- Turns with the crown wheel of a tracked chassis and drives four planet gears; 150 a year.
- Datum: the point where all the gear axes cross.
- Planets sit on 18 mm pins at right angles, one long and two short. Their thrust washers reach 49 mm out. The pins must be held, yet come out for repair.
- One side gear: 50 mm hub, thrust face 33 mm from the datum, with a 1 mm thrust washer behind it. A 32 mm shaft passes through it.
- On that side a 32008 bearing, 40 mm bore and 19 mm wide, starts at 76 mm.
- On the other side a cover closes the case at 54 mm, centred in it by a 90 mm spigot. The crown wheel, bore 124 mm, rests at 45 mm. Eight M10 on a 160 mm circle clamp all three.
- 1,680 N m in either direction, with shocks.
- Runs partly in oil, which must reach the gears.

Shocks rule out grey iron, so this is ductile iron, sand-cast round one core and turned from both ends.

The room is a sphere of 49.1 mm radius, which backs the planets' washers with 0.1 mm to spare. Its mouth, 90 mm wide, lets the gears in from the cover's side. The body is 124 mm across to centre the crown wheel, and that leaves 13 mm of wall for the pins. Each of the four pin ends pushes with 1,680 N m / 4 / 55 mm = 7.6 kN, or 36 MPa on the 11.9 mm of wall that it reaches into.

Three holes run lengthwise through the wall and cross the pins, for 6 mm spring pins. They continue at 5.5 mm to the joint face, so a punch can drive the spring pins out once the cover is off.

Four 24 mm windows between the pins let oil in. The bearing's journal is bored to 33 mm, so the shaft runs clear.

The part in build123d (millimetres):

```python
"""Differential case."""

import math
from build123d import *

TIGHT = 0.02
SLIP = 0.04
RUN = 0.1
LEAD = 1  # lead-in chamfers
CASE_BEARING = (40, 68, 19, 19, 14.5, 6.6, 22, 13.9)  # 32008
CROWN_BACK, CROWN_BOLTS, CROWN_BOLT_R, CASE_FLANGE_R, CASE_FLANGE_T = 45, 8, 80, 92, 9
CASE_R, PLANET_BACK, CASE_MOUTH, CASE_END, CASE_NECK_R, CASE_SHOULDER, CASE_BORE, CASE_WINDOW = 62, 48, 45, 44, 25, 76, 33, 24
SIDE_BACK = 33
SIDE_HUB_D = 50
SIDE_HUB_END = 48
THRUST_T = 1
CROSS_PIN = (18, 122)
LOCK_PIN = (6, 40)
LOCK_PIN_R = 55
PUNCH_HOLE = 5.5  # behind each lock pin, for the pin punch of 5 that drives it out
METRIC = {8: (13, 5.3, 6.8, 9.2, 9, 1.25), 10: (16, 6.4, 8.4, 11.4, 11, 1.5), 12: (18, 7.5, 10.8, 14.4, 13.5, 1.75), 14: (21, 8.8, 12.8, 16, 15.5, 2), 20: (30, 12.5, 18, 24, 22, 2.5)}
HANGING = (Align.CENTER, Align.CENTER, Align.MAX)
CASE_JOINT, CASE_ROOM, THRUST_Z = CROWN_BACK + CASE_FLANGE_T, PLANET_BACK + THRUST_T + RUN, SIDE_BACK + THRUST_T + RUN
CASE_CUP = CASE_SHOULDER + CASE_BEARING[2]


def polar(r, degrees):
    return r * math.cos(math.radians(degrees)), r * math.sin(math.radians(degrees))


def circle_of(r, count, start=0):
    return [polar(r, start + 360 * k / count) for k in range(count)]


CROWN_HOLES = circle_of(CROWN_BOLT_R, CROWN_BOLTS)
LOCK_PINS = [polar(LOCK_PIN_R, a) for a in (0, 90, 270)]


def outline(corners):
    """A closed outline through (u, v) corners; a third number rounds that corner."""
    with BuildSketch(mode=Mode.PRIVATE) as sketch:
        Polygon(*[c[:2] for c in corners], align=None)
        for u, v, *radius in corners:
            if radius:
                fillet(sketch.vertices().sort_by_distance((u, v, 0))[0], radius[0])
    return sketch.sketch


def section(corners):
    """Half the section of a round piece, from (radius, z) corners."""
    return Plane.XZ * outline(corners)


def drill_point(d, depth):
    """A blind hole from z = 0 downward, with the drill's point."""
    with BuildPart(mode=Mode.PRIVATE) as hole:
        revolve(section([(0, 0), (0, -depth - 0.3 * d), (d / 2, -depth), (d / 2, 0)]), Axis.Z)
    return hole.part


def trunnion():
    """A bearing journal of the differential, from its shoulder to its end."""
    r = (CASE_BEARING[0] + TIGHT) / 2
    return [(CASE_NECK_R - 1, CASE_SHOULDER), (r, CASE_SHOULDER), (r, CASE_CUP - LEAD), (r - LEAD, CASE_CUP)]


def side_gear_bore():
    """From the trunnion's end inward to the thrust face."""
    r = SIDE_HUB_D / 2
    return [(CASE_BORE / 2, CASE_CUP), (CASE_BORE / 2, SIDE_HUB_END + 1), (r, SIDE_HUB_END + 1), (r, THRUST_Z + 0.5), (r + 0.5, THRUST_Z)]


def case_outside():
    body = CASE_R - SLIP / 2
    return [(CASE_FLANGE_R, -CASE_JOINT), (CASE_FLANGE_R, -CROWN_BACK), (body, -CROWN_BACK), (body, CASE_END - LEAD), (body - LEAD, CASE_END),
            (CASE_NECK_R + 10, CASE_END), (CASE_NECK_R + 5, CASE_END + 14), (CASE_NECK_R - 1, CASE_END + 22), *trunnion()]


LOCK_PIN_TOP = LOCK_PIN[1] / 2 + 8

with BuildPart() as room:
    Sphere(CASE_ROOM)
    with Locations((0, 0, THRUST_Z)):
        Cylinder(CASE_R, 2 * CASE_R, align=HANGING, mode=Mode.INTERSECT)
with BuildPart() as case:
    revolve(section([*case_outside(), *side_gear_bore(), (0.5, THRUST_Z), (0.5, 0), (CASE_MOUTH, 0), (CASE_MOUTH, 0.5 - CASE_JOINT), (CASE_MOUTH + 0.5, -CASE_JOINT)]), Axis.Z)
    add(room.part, mode=Mode.SUBTRACT)
    for d, start in ((CROSS_PIN[0], 0), (CASE_WINDOW, 45)):  # the pins' seats, and four oil windows between them
        with PolarLocations(0, 2, start, 180):
            Cylinder(d / 2, 4 * CASE_R, rotation=(0, 90, 0), mode=Mode.SUBTRACT)
    with Locations(*[(x, y, CASE_END) for x, y in LOCK_PINS]):
        add(drill_point(LOCK_PIN[0], CASE_END - LOCK_PIN_TOP + LOCK_PIN[1] + 1), mode=Mode.SUBTRACT)
        Hole(PUNCH_HOLE / 2)
    with Locations(*CROWN_HOLES):
        Hole(METRIC[10][4] / 2)

result = case.part
```
